- Leads hot air off a braking resistor in a camera robot's carriage, toward a fan at each end of the bay.
- The resistor gives off up to 1.9 kW. Cables run above the bay.
- Datum: carriage middle x = 0, y = 0, deck top z = 0.
- Resistor: 440 long, centred at x = 0, from y = −492 to −392, top at z = 115. Air rises through a slot in the deck beneath it.
- Inner side: a girder with wide openings for cooling air, from y = −380 to −370, top edge at z = 171, with M5 threads at x = −180, 0, 180, y = −375.
- Outer side: the carriage wall's inner face at y = −507; crew may touch the wall outside.
- Room: fork pockets start at x = ±240 above the girder.
- 25 a year.

The girder already forms one side of the duct, and its openings let cooling air in, so the shield needs only a roof and one leg: a single bend in 2 mm DC01 sheet, zinc plated.

The roof lies on the girder's edge, held by three M5 screws, 56 above the resistor. The leg hangs between resistor and carriage wall, 8 from the one and 5 from the other. Along the resistor, that gap keeps the hot stream off the plate that people touch. From the shield's ends to the fans the stream runs along the bare wall. At the fans it is a mean of 33 K above the room, from the resistor's 1.9 kW and 0.7 kW of the electrics in 240 m³/h. At the shield's ends it is hotter, for part of that air joins only beyond them, through the girder's outer openings: if half does, the resistor warms the other half by 1900 W / 40 W/K, about 47 K. The wall, cooled from outside, takes roughly half of the stream's rise, which in a warm room may be too hot to touch for long. So measure it outside, just past the shield's ends, with the resistor at 1.9 kW; if it would pass 55 °C in the warmest room, line the wall inside with a flat sheet on 5 mm spacers, from each end of the shield toward the fan and below the fork pocket. The leg stops 5 above the deck, so it can't rattle on it or hold the roof up.

At 440 the shield is as long as the resistor and keeps 20 from each fork pocket. Both ends stay open, because the fans pull the air out that way.

With the front hood off and the three screws out, it lifts straight up and uncovers the resistor.

CAD program (build123d, mm):

```python
"""Heat shield, drawn where it stands in the carriage: z = 0 is the floor, 279 below the deck's top."""

import math
from types import SimpleNamespace as Sizes
from build123d import *

CLEAR = {3: 3.4, 4: 4.5, 5: 5.5, 6: 6.6, 8: 9, 10: 11, 12: 13.5, 16: 17.5, 20: 22}
SHEET, BEND_R = 2, 2  # the sheet's thickness, and the radius inside its bend
SKIM = 0.5  # taken off seats and mounting faces after welding
GAUGE = 750
TUBE_D = 140
TUBE_Z = 121
SEAT_H = 21 - SKIM
RAIL_Z = TUBE_Z + TUBE_D / 2 + SEAT_H
BLOCK_H = 48
DECK_T = 20
DECK_Z = RAIL_Z + BLOCK_H - SKIM
DECK_TOP = DECK_Z + DECK_T
FORK_Z = 450
SHIELD = Sizes(half=220, y=(-500, -365), foot=DECK_TOP + 5, screws=[(x, -GAUGE / 2) for x in (-180, 0, 180)])  # it leads the resistor's hot air along the front bay
CUT = Mode.SUBTRACT
LOW = (Align.CENTER, Align.CENTER, Align.MIN)


def corners(x, y, centre=(0, 0)):
    return [(centre[0] + sx * x, centre[1] + sy * y) for sx, sy in ((1, 1), (-1, 1), (-1, -1), (1, -1))]


def outline(points):
    """A face through corners (x, y) or (x, y, radius)."""
    runs = []
    for before, p, after in zip([points[-1], *points], points, [*points[1:], points[0]]):
        at, r = Vector(p[:2]), p[2] if len(p) > 2 else 0
        a, b = (Vector(before[:2]) - at).normalized(), (Vector(after[:2]) - at).normalized()
        half = math.radians(a.get_angle(b)) / 2
        runs.append((at + a * r / math.tan(half), at + (a + b).normalized() * (r / math.sin(half) - r), at + b * r / math.tan(half)) if r else (at,))
    return chain(runs)


def chain(runs):
    """A face from corners and three-point arcs, with straight lines between them."""
    edges = []
    for run, after in zip(runs, [*runs[1:], runs[0]]):
        edges += [Edge.make_three_point_arc(*run)] if len(run) == 3 else []
        edges += [Edge.make_line(run[-1], after[0])] if (after[0] - run[-1]).length > 1e-6 else []
    face = Face(Wire(edges))
    return face if face.normal_at().Z > 0 else -face


def rounded(w, h, r, centre=(0, 0), turn=0):
    return Pos(*centre) * Rot(0, 0, turn) * outline([(*p, r) for p in corners(w / 2, h / 2)])


def rod(d, z0, z1, at=((0, 0),), plane=Plane.XY, mode=Mode.ADD):
    with Locations(*[plane.location * Pos(*p, min(z0, z1)) for p in at]):
        Cylinder(d / 2, abs(z1 - z0), align=LOW, mode=mode)


def bore(d, z0, z1, at=((0, 0),), plane=Plane.XY):
    rod(d, z0, z1, at, plane, CUT)


def prism(face, z0, z1, plane=Plane.XY, mode=Mode.ADD, taper=0):
    """Extrudes a face from the height z0 to z1; with a taper it narrows on its way."""
    extrude(plane.location * Pos(0, 0, z0) * (face if z1 > z0 else -face), amount=abs(z1 - z0), taper=taper, mode=mode)


def panel(points, parent=None, holes=(), windows=()):
    """One flat of a folded piece: its inner face, anticlockwise from outside. Its first edge lies on its parent.
    holes are (point, diameter); windows are (point, along the first edge, across it)."""
    points = [Vector(p) for p in points]
    normal = (points[1] - points[0]).cross(points[-1] - points[0]).normalized()
    return Sizes(points=points, plane=Plane(points[0], points[1] - points[0], normal), parent=parent, holes=holes, windows=windows)


def trim(points, origin, way):
    """What is left of a polygon on the side that way points to."""
    kept = []
    for a, b in zip(points, [*points[1:], points[0]]):
        da, db = (a - origin).dot(way), (b - origin).dot(way)
        kept += [a] * (da >= -1e-9) + ([a + (b - a) * (da / (da - db))] if min(da, db) < -1e-9 and max(da, db) > 1e-9 else [])
    return kept


def set_back(panels):
    """Trims each flat to where its bends begin, and gives the bends."""
    flats, bends = [p.points for p in panels], []
    for k, child in enumerate(panels[1:], 1):
        own, other = child.plane, panels[child.parent].plane
        angle = own.z_dir.get_angle(other.z_dir)
        back, outward = BEND_R * math.tan(math.radians(angle / 2)), other.z_dir.cross(own.x_dir)
        for a, b in ((child.points[1], child.points[2]), (child.points[-1], child.points[0])):
            inward = own.z_dir.cross(b - a).normalized()
            flats[k] = trim(flats[k], a + inward * 0.25, inward)  # the gap at a corner
        flats[k] = trim(flats[k], own.origin + own.y_dir * back, own.y_dir)
        flats[child.parent] = trim(flats[child.parent], own.origin - outward * back, -outward)
        bends.append(Sizes(child=k, parent=child.parent, angle=angle, back=back, outward=outward, plane=own))
    for bend in bends:
        own = bend.plane
        spans = [[(p - own.origin).dot(own.x_dir) for p in flats[k] if abs((p - own.origin).dot(way) - bend.back) < 1e-6] for k, way in ((bend.child, own.y_dir), (bend.parent, -bend.outward))]
        bend.span = max(map(min, spans)) + 1, min(map(max, spans)) - 1  # a relief at each end
    return flats, bends


def fold(panels):
    flats, bends = set_back(panels)
    for bend in bends:
        own, (x0, x1) = bend.plane, bend.span
        edge = own.location * Plane.XZ.offset(-bend.back).location * outline([(x0, 0), (x1, 0), (x1, SHEET), (x0, SHEET)])
        revolve(edge, Axis(own.from_local_coords((0, bend.back, -BEND_R)), own.x_dir), bend.angle)
    for p, flat in zip(panels, flats):
        local = lambda point: tuple(p.plane.to_local_coords(Vector(point)))[:2]
        prism(outline([local(point) for point in flat]), 0, SHEET, p.plane)
        for point, d in p.holes:
            bore(d, 0, SHEET, [local(point)], p.plane)
        for point, w, h in p.windows:
            prism(rounded(w, h, 2, local(point)), 0, SHEET, p.plane, CUT)


def shield_panels():
    """A roof from the front girder's top edge, and a leg between the resistor and the front wall."""
    x, (front, back), top = SHIELD.half, SHIELD.y, FORK_Z
    roof = panel([(-x, front, top), (x, front, top), (x, back, top), (-x, back, top)], None, [((*at, top), CLEAR[5]) for at in SHIELD.screws])
    return [roof, panel([(x, front, top), (-x, front, top), (-x, front, SHIELD.foot), (x, front, SHIELD.foot)], 0)]


with BuildPart() as p:
    fold(shield_panels())

result = p.part
```
